Each end of a glass vacuum capacitor needs a metal cap that serves as its terminal and its only support, 10,000 a year. From the terminal's end face as datum, a 12 mm wide fuse clip grips a 20.6 mm ferrule at 9 mm; the glass begins at 20 mm, with a 42 mm neck to be cemented from 24.5 to 35.9 mm in a layer of about 2 mm, and widens from about 37 mm towards a 56 mm bulb. Three 2.6 mm leads on a 14 mm circle come out through the end face to be soldered and share 28 A, while at one end a 6 mm glass tip reaches to 8.5 mm inside. The cap takes 50 N sideways and 2.5 N m of twist, faces its twin at 32 kV peak across dusty air, and may not exceed 65 mm across.

A ferrule and a cup over the neck can be one stepped shell. Brass C260 draws deeply, conducts and solders well. A 0.6 mm blank is cupped, the terminal is redrawn in steps, and the shell is trimmed, pierced and nickel plated.

The ferrule is 17.5 mm long. Between its 1.8 mm edge radius and 1.2 mm root radius it has 14.5 mm of straight wall, which leaves over 1 mm on each side of the clip.

The cup is 47.5 mm outside and 46.3 mm inside, so the cement is 2.15 mm thick. Its shoulder stays 1.9 mm clear of the glass, and clip forces reach the neck only through the cement.

The open end turns outward to 56.5 mm. It shows the opposite cap a flat ring and a rounded bend, not the sheet's cut edge. The lead holes are 2.9 mm and are pierced after drawing, so that they stay round.

The part in FreeCAD (millimetres):

```python
"""End cap."""

import math

import FreeCAD as App
import Part
from FreeCAD import Vector

TERMINAL_D, TERMINAL_H, TERMINAL_R, ROOT_R = 20.6, 17.5, 1.8, 1.2
CAP_D, CAP_H, CAP_R = 47.5, 21.5, 4
RIM_D, RIM_R = 56.5, 2.5
CAP_T, LEAD_HOLE_D = 0.6, 2.9
BEAD_CIRCLE = 14
RODS = 3
RIM_H = TERMINAL_H + CAP_H - CAP_T
BEAD_SPOTS = [Vector(BEAD_CIRCLE / 2 * math.cos(2 * math.pi * i / RODS),
                     BEAD_CIRCLE / 2 * math.sin(2 * math.pi * i / RODS), 0) for i in range(RODS)]
CAP_LINE = [(0, 0), (TERMINAL_D / 2, 0, TERMINAL_R), (TERMINAL_D / 2, TERMINAL_H, ROOT_R),
            (CAP_D / 2, TERMINAL_H, CAP_R), (CAP_D / 2, RIM_H, RIM_R), (RIM_D / 2, RIM_H)]
INNER_LINE = [(0, CAP_T),
              (TERMINAL_D / 2 - CAP_T, CAP_T, TERMINAL_R - CAP_T),
              (TERMINAL_D / 2 - CAP_T, TERMINAL_H + CAP_T, ROOT_R + CAP_T),
              (CAP_D / 2 - CAP_T, TERMINAL_H + CAP_T, CAP_R - CAP_T),
              (CAP_D / 2 - CAP_T, RIM_H + CAP_T, RIM_R + CAP_T),
              (RIM_D / 2, RIM_H + CAP_T)]


def profile(corners):
    """Face for a revolve: (x, z) corners, all square, with an optional fillet radius."""
    points = [Vector(c[0], 0, c[1]) for c in corners]
    edges = []
    start = points[0]
    for i in range(1, len(points) - 1):
        corner = points[i]
        radius = corners[i][2] if len(corners[i]) > 2 else 0
        if radius:
            to_last = (points[i - 1] - corner).normalize() * radius
            to_next = (points[i + 1] - corner).normalize() * radius
            middle = corner + (to_last + to_next) * (1 - math.sqrt(0.5))
            edges.append(Part.LineSegment(start, corner + to_last).toShape())
            edges.append(Part.Arc(corner + to_last, middle, corner + to_next).toShape())
            start = corner + to_next
        else:
            edges.append(Part.LineSegment(start, corner).toShape())
            start = corner
    edges.append(Part.LineSegment(start, points[-1]).toShape())
    edges.append(Part.LineSegment(points[-1], points[0]).toShape())
    return Part.Face(Part.Wire(edges))


cap = profile(CAP_LINE + INNER_LINE[::-1]).revolve(Vector(0, 0, 0), Vector(0, 0, 1), 360)
holes = [Part.makeCylinder(LEAD_HOLE_D / 2, TERMINAL_H, spot - Vector(0, 0, CAP_T)) for spot in BEAD_SPOTS]
cap = cap.cut(holes)

result = cap
Part.show(result)
```
